At the top of a three-legged glass-tube heater, one part has to tie the legs together, steady the tube and carry the hot head. Heights are from the floor, radii from the heater's axis.

The legs offer flat strips on three faces, tilted 2.8°. Their inner surfaces are 98 mm from the axis at 1,755 mm. At that height each face has M5 screws 127.5 mm either side of its middle, and one more in the middle for a guard's bracket. All are driven from outside. Each leg's back is flat, leans in by 5.6° and is 166 mm from the axis at 1,743 mm; stay inside it.

The 120 mm glass tube passes through and ends at 1,786 mm. Springs and brackets for the head sit on a flat at 1,744 mm, with M4 screws from below at radius 82 mm, one toward each leg.

The head is 200 mm across, weighs 1.4 kg with its reflector, and starts at 1,770 mm; stay below it. A 50 N push at 1.7 m is shared by the legs through this part. It gets hot and wet. 20,000 a year.

Heat and rain call for stainless steel. I use 430, 1 mm thick, blanked, folded and blackened.

The plate is a triangle with its tips cut off, and each side has a rim folded up behind the legs' strips. The rims take two screws at each leg, one on each face, so the legs cannot turn against the plate. With the three middle screws that makes nine, each with a weld nut behind the rim, because nobody can hold a loose nut there once the head is on. The rim's flat is 21 mm high and ends about 4 mm below the head.

The glass passes through a 129 mm hole, with 4.5 mm all round. The hole's edge is drawn up into a 2.5 mm collar, so a tube that is pushed over meets a smooth wall and not a cut edge.

Three 4.5 mm holes at radius 82 mm clear the M4 screws for the springs and the head.

CAD program (FreeCAD, mm):

```python
"""Upper plate. z = 0 is its underside, 1,743 mm above the floor; the heater's axis is the z axis."""

from math import asin, atan, cos, degrees, radians, sin, sqrt, tan
import FreeCAD as App
import Part
from FreeCAD import Vector

LEAN = 5.6  # of each leg
FACE_R = 186  # axis to the outer faces of the legs' strips (the wings), at the floor
THIRDS = (0, 120, 240)
TILT = degrees(atan(tan(radians(LEAN)) / 2))  # of each face
SPLAY = asin(sin(radians(LEAN)) * sqrt(3) / 2)  # of a leg within a face, radians
WING_HOLES = 45.5
WING_T = 2
LEG_BACK = 35  # corner line to the flat back
M4_CLEAR = 4.5
NUT_HOLE = 6
TOP_Z, TOP_T, TOP_RIM, TOP_HOLE = 1743, 1, 21, 129
TOP_LIP = 2.5  # a thinned collar round the hole
TOP_SCREWS = 1757  # up the face
EMITTER_SCREW_R = 82


def half(height, inset):
    """Half the width of a face, between two lines of that inset."""
    return FACE_R * sqrt(3) - height * tan(SPLAY) - inset / cos(SPLAY)


def side_r(z, depth):
    """From the axis to a plane that lies depth behind a face."""
    return FACE_R - z * tan(radians(TILT)) - depth / cos(radians(TILT))


def corner_r(z, depth):
    """From the axis to a plane that lies depth inside a leg's back."""
    return 2 * FACE_R - z * tan(radians(LEAN)) - (LEG_BACK + depth) / cos(radians(LEAN))


def three_sided(side, corner):
    """The corners of a triangle with its tips cut off."""
    x = (2 * corner - side) / sqrt(3)
    return [
        Vector(px * cos(a) + side * sin(a), px * sin(a) - side * cos(a), 0)
        for a in map(radians, THIRDS)
        for px in (-x, x)
    ]


def polygon_face(points):
    """A flat face with those corners."""
    return Part.Face(Part.makePolygon(points + points[:1]))


def front_rim(side, width, t, angle, length, corner):
    """The front face's rim: a bend of inside radius t, and a flat that narrows with the face."""
    tip = width - 2 * length * tan(SPLAY)
    centre, axis = Vector(0, -side, 2 * t), Vector(-1, 0, 0)
    bend = polygon_face([
        Vector(-width / 2, -side, 0),
        Vector(width / 2, -side, 0),
        Vector(width / 2, -side, t),
        Vector(-width / 2, -side, t),
    ]).revolve(centre, axis, angle)
    flat = polygon_face([
        Vector(-width / 2, -side, 0),
        Vector(width / 2, -side, 0),
        Vector(tip / 2, -side - length, 0),
        Vector(-tip / 2, -side - length, 0),
    ]).extrude(Vector(0, 0, t))
    tip_edges = [
        e for e in flat.Edges
        if e.BoundBox.ZLength > t / 2 and e.BoundBox.YMax < -side - length / 2
    ]
    flat = flat.makeFillet(corner, tip_edges).rotated(centre, axis, angle)
    return bend.fuse(flat)


side = side_r(TOP_Z + 2 * TOP_T, WING_T + 2 * TOP_T)
corner = corner_r(TOP_Z + 2 * TOP_T, 2 * TOP_T)
width = 2 * (2 * corner - side) / sqrt(3)

# the front face, z outward
face = App.Placement(
    Vector(0, -FACE_R, -TOP_Z),
    App.Rotation(Vector(1, 0, 0), 90 - TILT),
)
outward = face.Rotation.multVec(Vector(0, 0, 1))
wing = half(TOP_SCREWS, WING_HOLES)
rim_holes = [
    Part.makeCylinder(
        NUT_HOLE / 2, 6, face.multVec(Vector(x, TOP_SCREWS, -WING_T - 3)), outward
    )
    for x in (-wing, 0, wing)
]
rim = front_rim(side, width, TOP_T, TILT + 90, TOP_RIM, corner=2).cut(rim_holes)

top = polygon_face(three_sided(side, corner)).extrude(Vector(0, 0, TOP_T))
top = top.fuse(Part.makeCylinder((TOP_HOLE + TOP_T) / 2, TOP_T + TOP_LIP))
top = top.cut(Part.makeCylinder(TOP_HOLE / 2, TOP_T + TOP_LIP))
top = top.cut([
    Part.makeCylinder(
        M4_CLEAR / 2,
        TOP_T,
        Vector(EMITTER_SCREW_R * cos(a), EMITTER_SCREW_R * sin(a), 0),
    )
    for a in (radians(90 + angle) for angle in THIRDS)
])
top = top.multiFuse([rim.rotated(Vector(0, 0, 0), Vector(0, 0, 1), angle) for angle in THIRDS])

result = top.removeSplitter()
Part.show(result)
```
